A fin's wave comes from nine cranks in a row on one shaft, each a quarter turn on from the last. Design that crank as a single part for all places; 540 a year.

Datum: the shaft's axis, with z = 0 in the middle of the connecting rod. The shaft is 5 mm square. The rod is 5 mm thick with a 21 mm bore, and its centre must run 5 mm off the axis. The next rod follows 22 mm along. At some places a fixed bush of 10 mm bore surrounds the axis from z 3 to z 10, and the crank must run in it. Apart from that bush and its frame, the only neighbour within 17.5 mm of the axis is the fork at the rod's far end, which stays 16 mm from the rod's centre.

A stalled fin puts 120 N into the rod and 0.6 N m into the shaft. Speed is up to 180 rpm, in pool water without grease.

If the throw points square to one face of the shaft, the same part can be pushed on in four positions. The shaft then sets the quarter turns and no keys or marks are needed. The hole is 5.2 mm square, with a chamfered mouth for threading on.

The rod runs on a 20.7 mm disc set 5 mm off centre, 0.3 mm smaller than its bore. The disc is 5.4 mm wide, and a 24 mm flange in front keeps the rod from creeping forward. Behind it a 9.8 mm barrel on the shaft's axis does two jobs: it is the journal for the bush, and it spaces the next crank. Overall length is 21.9 mm, which leaves 0.1 mm per pitch. Sintering alone doesn't hold that: it scatters such a length by about 0.3 mm, and nine cranks of 22.2 mm would push the last one 8 × 0.2 = 1.6 mm back, where the row has 0.6 mm of room (0.3 mm ahead of the first crank and 0.3 mm before the last bush). So the barrel is drawn 0.4 mm longer, which makes 22.3 mm overall, and its end is faced after tumbling to 21.9 ± 0.05 mm overall. Even a crank sintered 0.3 mm short, at 22.0 mm, has enough to face. The barrel's end has a 0.8 mm chamfer, because facing would take a 0.3 mm one right off and leave a sharp edge to enter the bush; about 0.4 mm of it stays. An 8 mm hole passes through the disc's thick side.

I sinter it in PA12 with the running faces upright, so that layer steps don't cross them as stairs, and tumble it smooth. At 120 N the disc bears 120 / (20.7 × 5) = 1.2 MPa.

The part in CadQuery (millimetres):

```python
"""Eccentric."""

import cadquery as cq

PLAY = 0.3
RAY_PITCH = 22
SHAFT_AF = 5
THROW = 5
ROD_T = 5
ROD_BORE = 21
JOURNAL_D = 10
FACING = 0.4  # extra length of the barrel as sintered; its end is faced to 21.9 overall

face, length, socket = ROD_T / 2 + 0.2, RAY_PITCH - 0.1 + FACING, SHAFT_AF + 0.2
first = -face - 1.5

flange = (
    cq.Workplane("XY", origin=(THROW, 0, first))
    .circle((ROD_BORE + 3) / 2)
    .extrude(-face - first)
)
sheave = (
    cq.Workplane("XY", origin=(THROW, 0, -face))
    .circle((ROD_BORE - PLAY) / 2)
    .extrude(2 * face)
    .faces(">Z").edges()
    .chamfer(0.3)
)
journal = (
    cq.Workplane("XY", origin=(0, 0, face))
    .circle((JOURNAL_D - 0.2) / 2)
    .extrude(first + length - face)
    .faces(">Z").edges()
    .chamfer(FACING + 0.4)  # some of it outlasts the facing
)

eccentric = (
    flange.union(sheave).union(journal)
    .cut(cq.Workplane("XY", origin=(0, 0, first)).rect(socket, socket).extrude(length))
    .faces("<Z").edges("%LINE")
    .chamfer(0.5)
    .cut(
        cq.Workplane("XY", origin=(THROW + 4.5, 0, first))
        .circle(8 / 2)
        .extrude(face - first)
    )
)

result = eccentric
```
